Job: carry the lift motor of a robot arm, with its brake, and let the belt be tensioned. 600 a year, inside a dry housing.

Datum: the driven screw's axis, z = 0 on the frame. The motor axis is at (91.1, 29.6), 18° from the x axis as seen from the screw. The motor stands on top, shaft down: 40 mm square, Ø30 pilot, M4 screws on Ø46, 5 mm flange. The brake hangs below on two M3 spacers with 4 mm studs, 24 mm either side of the motor axis along the 18° line. The frame has M4 threads at (63, 47), (123, 47) and (123, 20).

The screw nut's own plate reaches over yours with a tongue, y = 6 to 36, up to x = 67.5. The tongue's underside is 4.5 ± 0.02 above the frame, and it has slots for M4 at (60.5, 13) and (60.5, 29). It must not be bent when screwed down. Another motor's plate fills y below −1 up to x = 120, and below 10 from x = 125. The belt needs ±1.5 mm of travel.

A flat part with many holes and no tool budget points to laser-cut S235, here 5 mm thick and zinc plated. That thickness gives the motor's M4 × 10 screws a full 5 mm of thread under its flange, so no nuts are needed below.

The motor is centred by a Ø30 bore. A laser cut is only good to about 0.1 mm, so the bore is cut small and finished on the mill, to H8 as plated. Three slots over the frame's threads, 4.5 mm wide and set at 18°, let plate, motor and brake slide 3 mm in all along the line of centres. The belt is tensioned without turning the motor.

The tongue needs more accuracy than sheet has. Its landing is milled to 4.5 ± 0.02 mm above the underside, so the sheet's own thickness drops out and the tongue lies flat. The landing is open to the plate's front and inner edges, and leaves 3 mm beyond the tongue's end and outer side. Two M4 threads in it take the tongue's screws.

The outline, 76 × 47 mm, steps back beside the other motor's plate.

The part in OpenSCAD (millimetres):

```openscad
// Lift plate. The driven screw's axis, the brief's datum, is at (-175, 0) here; z = 0 on the frame.

$fn = 96;
eps = 0.01;

OUTER_LENGTH = 175;
CLEAR_4 = 4.5;
MOTOR_PILOT = 30;
MOTOR_PCD = 46;
MOTOR_SCREW = 4;
LIFT_BOSSES = [[-112, 47], [-52, 47]];  // every boss and post stands outside the loops of the belts
LIFT_POSTS = [[-52, 20]];
TONGUE_END = -107.5;
TONGUE_YS = [6, 36];
TONGUE_R = 5;
TONGUE_SCREWS = [[-114.5, 13], [-114.5, 29]];
LAND_Z = 4.5;
LAND_SIZE = [22, 38];
LAND_PLAY = 3;
BELT_PITCH = 3;
LIFT_TEETH = [30, 42];
LIFT_BELT = 300;
LIFT_ANGLE = 18;
PLATE_T = 5;
PLATE_CORNER_R = 4;
PLATE_TRAVEL = 3;
LIFT_OUTLINE = [[-120, 7], [-60, 7], [-55, 13], [-44, 13], [-44, 54], [-100, 54], [-120, 52]];
BRAKE_EAR = 24;
BRAKE_SCREW = 3;

function polar(r, degrees, about = [0, 0]) = about + r * [cos(degrees), sin(degrees)];

// Places on a bolt circle.
function ring(pcd, angles, about = [0, 0]) = [for (a = angles) polar(pcd / 2, a, about)];

function spaced(count, first = 0) = [for (i = [0 : count - 1]) first + 360 * i / count];

// The centre distance that a belt of this pitch length gives.
function centres(length, teeth) =
    let (free = length - (teeth[0] + teeth[1]) * BELT_PITCH / 2,
         step = (teeth[1] - teeth[0]) * BELT_PITCH / PI)
    (free + sqrt(free * free - 2 * step * step)) / 4;

QUILL = [-OUTER_LENGTH, 0];
LIFT_MOTOR = polar(centres(LIFT_BELT, LIFT_TEETH), LIFT_ANGLE, QUILL);
BRAKE_POSTS = ring(2 * BRAKE_EAR, spaced(2, LIFT_ANGLE), LIFT_MOTOR);

function motor_holes(pcd, about = [0, 0]) = ring(pcd, spaced(4, 45), about);

// [diameter, places]
LIFT_PLATE_TAPS = [
    [MOTOR_SCREW, concat(motor_holes(MOTOR_PCD, LIFT_MOTOR), TONGUE_SCREWS)],
    [BRAKE_SCREW, BRAKE_POSTS]
];
LIFT_SLOTS = concat(LIFT_BOSSES, LIFT_POSTS);

module rounded(r) {
    offset(r = r) offset(delta = -r)      // outer corners
        offset(r = -r) offset(delta = r)  // inner corners
            children();
}

module slot(travel, d, angle) {
    rotate(angle)
        hull()
            for (x = [-travel / 2, travel / 2])
                translate([x, 0]) circle(d = d);
}

// A plate that carries a motor by its pilot, and slides on its slots to tension the belt.
module motor_plate(outline, motor, slots, angle, taps) {
    difference() {
        rounded(PLATE_CORNER_R) polygon(outline);
        for (p = slots)
            translate(p) slot(PLATE_TRAVEL, CLEAR_4, angle);
        translate(motor) circle(d = MOTOR_PILOT);
        for (tap = taps, p = tap[1])
            translate(p) circle(d = tap[0]);
    }
}

// The tongue's room on the lift plate, open to its front and inner edges.
module tongue_land() {
    translate([TONGUE_END + LAND_PLAY, TONGUE_YS[1] + LAND_PLAY] - LAND_SIZE)
        offset(r = TONGUE_R) offset(delta = -TONGUE_R)
            square(LAND_SIZE);
}

difference() {
    linear_extrude(PLATE_T)
        motor_plate(LIFT_OUTLINE, LIFT_MOTOR, LIFT_SLOTS, LIFT_ANGLE, LIFT_PLATE_TAPS);
    translate([0, 0, LAND_Z])
        linear_extrude(PLATE_T - LAND_Z + eps)
            tongue_land();
}
```
